Outer half of a toy robot's left boot. The boots keep the robot standing, so their weight is welcome. Datum: the ankle axis at the boot's mid-plane; x outward, y back, z up, in mm. The floor is at z = −17.
- Inner half: meets at x = 0. Two 2 × 6 thread-forming screws come from its side, one on the ankle axis (head seated at x = −3.2; round this screw the inner half has a boss 7.6 across with its face at x = −2, which also stops the leg's hub), one at y = −13.2, z = −11.4 (head seated at x = −2; at the seam the inner half has a socket round this screw, 4.0 wide and 0.8 deep).
- Leg: ends in a disc 16.2 across and 6.6 wide on the ankle axis, with a 2 mm web, a 4 mm thick hub and a 5.2 bore. It swings 38° one way and 61° the other.
- An 8 × 2 O-ring on the hub lies against the web and gives the friction. It should be squeezed by a quarter.
- The ankle holds 50 mN m; a pull on the boot reaches 70 N.
- 200,000 a year.

Weight at the floor is what this part is for, so it is a zinc die casting, with walls of about 0.9 mm and 1 to 2° of draft on the bosses inside.

One screw lies on the ankle axis, so its boss can be the pivot too. It is 4.9 mm across at the tip, runs right through the leg's 5.2 mm bore and ends at x = −2, flush with the hub. Hollowed for the screw, it carries 70 N with about 70/16 = 4.4 MPa in shear. Bending asks more: with the pull at the hub's middle and the tip taken as free, it is greatest at the side wall, 7.7 mm away, where the post is solid and 5.7 mm across: 70 × 7.7/18 = 30 MPa, still little for zinc.

Around it stands a round rib with its face at x = 2.5. The web's face is at x = 1, so the 2 mm ring has 1.5 mm of room and is squeezed by 0.5 mm. I expect this to hold well above 50 mN m; that is to be tested.

The slot for the disc leaves 0.15 mm beside it. At the toe a second boss ends in a 3.8 mm spigot, 0.8 mm past the seam, which lines up the halves. Outside, the casting carries the shin grille, the toe plates and a round emblem. The grille's upright bars stand 0.3 mm proud and would catch in a die that opens along x, so a slide that draws forward must form them.

The part in FreeCAD (millimetres):

```python
"""Left boot outer."""

import math
import FreeCAD as App
import Part
from FreeCAD import Vector

DRAFT, DIE_DRAFT, PIN_DRAFT = 1, 2, 0.6  # skin and pivot, other bosses, screw holes
ANKLE_Z = 17
SHELL_SCREW = (2, 6)
ZINC_PILOT = 0.9  # of the screw's diameter
BOSS = 4.2
SPIGOT = 0.8
ZINC_WALL = 0.9
DISC_R = 8.1
DISC_W = 6.6
DISC_WEB = 2
DISC_HUB = 4
PIVOT_D = 5
RING_BORE, RING_CORD, RING_SQUEEZE, RING_SEAT = 8, 2, 0.5, 1.6  # O-ring 8 x 2 on a round rib of that width: 48 N at radius 5
SOLE = -ANKLE_Z
SHIN = (((-5.5, SOLE + 0.2, 0.8, 0.3), (-13.9, -3.4, 0.8, 2.4), (-9.5, 5.2, 1.5, 2), (9.2, 1.4, 1.2, 4.4), (9.2, SOLE + 0.2, 1.5, 1.2)), 10.1, 0.09, 3.2)
INSTEP = (((-22.5, SOLE + 0.4, 1, 0.3), (-22.5, -6.4, 1, 4), (-17.6, -5.7, 6, 4), (-11, -1.6, 1, 0.3), (-1, -1.6, 1, 0.3), (-1, SOLE + 0.4, 1, 1.2)), 9.7, 0.09, 3)
TOE = (((-25, SOLE, 1.5, 4.4), (-26, -9.4, 5, 4.4), (-22.2, -5.4, 3, 4.2), (-19.6, -5.3, 0.5, 0.3), (-12, SOLE, 0.6, 1.2)), 10.05, 0.09, 2.8)
TOE_PLATES = ((6.6, -20.2, SOLE + 1, 0.3), (5.2, -20.9, -11.4, 0.6), (4.3, -21.2, -10.8, 0.8))  # half width, back edge, lower edge, proud
TOE_RIBS, TOE_RIB = (-13.3, -14.6), (4, 0.6, 0.5)  # z, then half width, height and proud
WELT = (((-13.5, SOLE + 0.3, 0.3, 0.3), (-13.5, SOLE + 2.6, 0.3, 0.3), (-4, SOLE + 2.6, 0.3, 0.3), (-4, SOLE + 0.3, 0.3, 1.1)), 9.95, 0.09, 3.4)  # strip under the instep
SHIN_SEAM, SEAM_GROOVE = ((0.2, -7.2), (-0.2, -0.4), (-7.4, 2.4)), (0.6, 0.25)  # y, z from heel to shin, then width and depth
HEEL = (((4.5, SOLE, 0.6, 0.3), (0.5, -11.5, 2, 0.3), (0.5, -7.5, 0.6, 0.3), (9.6, -7.5, 0.8, 4.4), (9.6, SOLE, 1.5, 1.2)), 10.5, 0.09, 3.2)
TOE_ROOM = (((-24.1, SOLE + 1.25, 1, 3.8), (-25.1, -9.6, 4, 3.9), (-21.7, -6.8, 3, 3.7), (-17.2, -6.6, 6, 3.6), (-10.5, -2.8, 1, 2), (-3, -2.8, 1, 0.3), (-3, SOLE + 1.25, 1, 0.8)), 8.8, 0.09, 3)
SHIN_ROOM = (((-4.6, SOLE + 1.15, 0.6, 0.3), (-12.8, -3.3, 0.8, 2), (-8.9, 4.2, 1, 1.7), (8.3, 0.6, 1.2, 4), (8.35, SOLE + 1.15, 1, 0.8)), 9.2, 0.09, 3.2)
CHEEK_R, CHEEK_X, CHEEK_FLAT = 8, 7.3, 5.2
SLOT_HALF, SLOT_R = DISC_W / 2 + 0.15, DISC_R + 0.25
GRILLE_AT, GRILLE_SLOPE, GRILLE_CROWN = (-11.6, 1), 27, 32
GRILLE_FRAME, GRILLE_FIELD = (7.6, 6.4, 0.5), (6.5, 4, 0.8)  # half width, height, proud
GRILLE_BARS, GRILLE_BAR_PITCH, GRILLE_BAR, PLATE_BEVEL = 4, 1.55, 0.3, 0.25
EMBLEM_AT, EMBLEM_R = (-1.9, -3.8), 4.3
SIDE_PANEL = ((-13.2, -7.4), (-15.8, -9.4), (-12.4, -14), (-9.6, -12.6))
TOE_SCREW = (-13.2, -11.4)


def tan(angle):
    return math.tan(math.radians(angle))


def sin(angle):
    return math.sin(math.radians(angle))


def cos(angle):
    return math.cos(math.radians(angle))


def superellipse(angle, full):
    """The point at that angle on a unit curve between a circle (full = 2) and a square."""
    reach = (abs(cos(angle)) ** full + abs(sin(angle)) ** full) ** (-1 / full)
    return reach * cos(angle), reach * sin(angle)


def corner_arc(before, at, after, radius):
    """Start, middle and end of the arc that rounds a corner."""
    a, b = (before - at).normalize(), (after - at).normalize()
    half = math.degrees(a.getAngle(b)) / 2
    run = min(radius / tan(half), 0.45 * (before - at).Length, 0.45 * (after - at).Length)
    return at + a * run, at + (a + b).normalize() * (run * (1 - sin(half)) / cos(half)), at + b * run


def rounded(points, radii):
    """A closed wire through the points, with its corners rounded."""
    ends = [corner_arc(*corner) for corner in zip(points[-1:] + points[:-1], points, points[1:] + points[:1], radii)]
    edges = []
    for arc, following in zip(ends, ends[1:] + ends[:1]):
        edges += [Part.Arc(*arc).toShape(), Part.LineSegment(arc[2], following[0]).toShape()]
    return Part.Wire(edges)


def cushion(form, grow=0, wider=0):
    """Half of a padded slab, lofted from just behind the seam plane x = 0 to its flat side."""
    corners, width, taper, full = form
    sections = []
    for angle in range(-8, 83, 9):
        keep, out = superellipse(angle, full)
        lines = []
        for (y, z, _, roll), (y1, z1, *_) in zip(corners, corners[1:] + corners[:1]):
            inward = Vector(z1 - z, y - y1, 0).normalize()
            lines.append((inward, inward.dot(Vector(y, z, 0)) - grow + roll * (1 - keep) + out * width * tan(DRAFT)))
        points = []
        for (a, p), (b, q) in zip(lines[-1:] + lines[:-1], lines):
            y, z = (p * b.y - q * a.y) / a.cross(b).z, (q * a.x - p * b.x) / a.cross(b).z
            points.append(Vector(out * (width + wider - taper * (z - SOLE)), y, z))
        sections.append(rounded(points, [corner[2] + grow for corner in corners]))
    return Part.makeLoft(sections, True, False, False, 8)


def cone(at, way, d, length, draft=DRAFT):
    """A round boss or pin, d across at the point and opening along the way."""
    return Part.makeCone(d / 2, d / 2 + length * tan(draft), length, Vector(*at), Vector(*way))


def turned(profile, at, way):
    """A body of revolution from a closed line of (radius, height), standing at the point along the way."""
    points = [Vector(r, 0, z) for r, z in profile]
    solid = Part.Face(Part.makePolygon(points + points[:1])).revolve(Vector(0, 0, 0), Vector(0, 0, 1), 360)
    return solid.transformed(App.Placement(Vector(*at), App.Rotation(Vector(0, 0, 1), Vector(*way))).toMatrix())


def pilot(at, way, screw, depth=None, size=ZINC_PILOT):
    """The cored hole of a thread-forming screw, with its lead-in."""
    r, depth = size * screw[0] / 2, depth or screw[1]
    return turned(((0, -0.5), (r + 0.25, -0.5), (r + 0.25, 0), (r + 0.02, 0.4), (r + 0.02 - (depth - 0.4) * tan(PIN_DRAFT), depth), (0, depth)), at, way)


GRILLE = App.Placement(Vector(0, *GRILLE_AT), App.Rotation(Vector(1, 0, 0), -GRILLE_SLOPE))  # z up the shin, -y out of it


def shin_grille():
    def plate(x0, x1, high, proud, bar=False):
        part = Part.makeCylinder(GRILLE_CROWN, high, Vector(0, GRILLE_CROWN - proud, -high / 2))
        part = part.common(Part.makeBox(x1 - x0, 3.6, 10, Vector(x0, -1.8, -5)))
        rim = [e for f in part.Faces if isinstance(f.Surface, Part.Cylinder) for e in f.Edges]
        if bar:
            rim = [e for e in rim if isinstance(e.Curve, Part.Line)]
        return part.makeChamfer(PLATE_BEVEL, rim)

    plates = [plate(-1, half, high, proud) for half, high, proud in (GRILLE_FRAME, GRILLE_FIELD)]
    high = GRILLE_FIELD[1] - 1.2
    level = App.Placement(Vector(0, -GRILLE_FIELD[2], 0), App.Rotation(Vector(1, 0, 0), GRILLE_SLOPE))
    window = Part.makeBox(20, 4, high, Vector(-10, -2, -high / 2)).transformed(level.toMatrix())
    for k in range(GRILLE_BARS):
        bar = plate((k + 0.18) * GRILLE_BAR_PITCH, (k + 0.82) * GRILLE_BAR_PITCH, GRILLE_FIELD[1] + 1, GRILLE_FIELD[2] + GRILLE_BAR, bar=True)
        plates.append(bar.common(window))
    grille = plates[0]
    for part in plates[1:]:
        grille = grille.fuse(part)
    return grille.removeSplitter().transformed(GRILLE.toMatrix())


def cheek(wall):
    """The dome beside the ankle disc."""
    r, x, flat = CHEEK_R - wall, CHEEK_X - wall, CHEEK_FLAT - wall / 2
    start, end = Vector(SLOT_HALF, 0, -r), Vector(x, 0, -flat)
    chord = end - start
    sagitta = 6 - math.sqrt(6 ** 2 - (chord.Length / 2) ** 2)
    middle = (start + end) * 0.5 + Vector(chord.z, 0, -chord.x).normalize() * sagitta
    line = Part.makePolygon([end, Vector(x + 0.2, 0, 0), Vector(-1, 0, 0), Vector(-1, 0, -r - 0.1), start])
    profile = Part.Wire(line.Edges + [Part.Arc(start, middle, end).toShape()])
    return Part.Face(profile).revolve(Vector(0, 0, 0), Vector(1, 0, 0), 360)


def ankle_slot():
    return Part.makeCone(SLOT_R + 0.1, SLOT_R, SLOT_HALF + 1, Vector(-1, 0, 0), Vector(1, 0, 0))


def toe_plate(half, back, low, proud):
    plate = cushion(TOE, proud).common(Part.makeBox(half + 0.5, 10, 15, Vector(-0.5, back - 10, low)))
    crown = [e for f in plate.Faces if not isinstance(f.Surface, Part.Plane) for e in f.Edges]
    flanks = [e for f in plate.Faces if isinstance(f.Surface, Part.Plane) and f.BoundBox.XMax > 0 for e in f.Edges]
    return plate.makeChamfer(PLATE_BEVEL, [e for e in flanks if any(e.isSame(c) for c in crown)])


def toe_ribs():
    half, high, proud = TOE_RIB
    ribs = [Part.makeBox(half + 0.5, 10, high, Vector(-0.5, TOE_PLATES[0][1] - 13, z - high / 2)) for z in TOE_RIBS]
    return Part.makeCompound(ribs).common(cushion(TOE, proud))


def side_pocket(outline, x, slope):
    """Cutter from a (y, z) outline laid on the sloping side that passes through x at the ankle."""
    turn = App.Rotation(Vector(0, 1, 0), Vector(-slope, 0, 1), Vector(1, 0, slope), "ZXY")
    face = Part.Face(outline).transformed(App.Placement(Vector(x, 0, 0), turn).toMatrix())
    return face.extrude(Vector(2, 0, 0))


def shin_seam():
    """The groove in the boot's side, from the heel past the ankle to the top of the shin."""
    wide, deep = SEAM_GROOVE
    heel, ankle, top = [Vector(y, z, 0) for y, z in SHIN_SEAM]
    arc = corner_arc(heel, ankle, top, 2)
    path = Part.Wire([
        Part.LineSegment(heel, arc[0]).toShape(),
        Part.Arc(*arc).toShape(),
        Part.LineSegment(arc[2], top).toShape(),
    ])
    return side_pocket(path.makeOffset2D(wide / 2).Wires[0], boot_side(0) - deep, SHIN[2])


def boot_shell():
    """What the inner and the outer half share, on the +x side of the seam."""
    shell = cushion(SHIN)
    for form in (INSTEP, TOE, HEEL, WELT):
        shell = shell.fuse(cushion(form))
    for plate in TOE_PLATES:
        shell = shell.fuse(toe_plate(*plate))
    for part in (toe_ribs(), cheek(0), shin_grille()):
        shell = shell.fuse(part)
    for cutter in (cushion(TOE_ROOM), cushion(SHIN_ROOM), cheek(ZINC_WALL), ankle_slot(), shin_seam()):
        shell = shell.cut(cutter)
    return shell.common(Part.makeBox(30, 80, 80, Vector(0, -40, -40)))


def ankle_boss(x, d):
    """From its face at x out to the wall."""
    return cone((x, 0, 0), (1, 0, 0), d, 8, DIE_DRAFT).common(cushion(SHIN_ROOM, 0.4, 0.4).fuse(cheek(0.4)))


def boot_side(z):
    """x of the shin's flat side."""
    return SHIN[1] - SHIN[2] * (z - SOLE)


RING_X = DISC_WEB / 2 + RING_CORD - RING_SQUEEZE


def make_left_boot_outer():
    y, z = EMBLEM_AT
    casting = boot_shell()
    emblem = ((0, 0.6), (1.1, 0.45), (1.3, 0.15), (2, 0.15), (2.2, 0.6), (EMBLEM_R - 0.7, 0.5), (EMBLEM_R - 0.55, 0.25), (EMBLEM_R, 0.2), (EMBLEM_R + 0.3, -0.7), (0, -0.7))
    casting = casting.fuse(turned(emblem, (boot_side(z), y, z), (1, 0, SHIN[2])))
    mean = RING_BORE + RING_CORD
    ring = ankle_boss(RING_X, mean + RING_SEAT).cut(cone((12, 0, 0), (-1, 0, 0), mean - RING_SEAT - 2 * (12 - RING_X) * tan(DIE_DRAFT), 10, DIE_DRAFT))
    casting = casting.fuse(ring)
    casting = casting.fuse(cone((-DISC_HUB / 2, 0, 0), (1, 0, 0), PIVOT_D - 0.1, DISC_HUB + 1))
    casting = casting.fuse(ankle_boss(RING_X, PIVOT_D + 0.3))
    casting = casting.fuse(cone((-SPIGOT, *TOE_SCREW), (1, 0, 0), BOSS - 0.4, 9.5, DIE_DRAFT))
    casting = casting.cut(pilot((-DISC_HUB / 2, 0, 0), (1, 0, 0), SHELL_SCREW, 7))
    casting = casting.cut(pilot((-SPIGOT, *TOE_SCREW), (1, 0, 0), SHELL_SCREW))
    panel = rounded([Vector(y, z, 0) for y, z in SIDE_PANEL], [0.5] * len(SIDE_PANEL))
    return casting.cut(side_pocket(panel, INSTEP[1] - 0.3 + INSTEP[2] * SOLE, INSTEP[2]))


result = make_left_boot_outer()
Part.show(result)
```
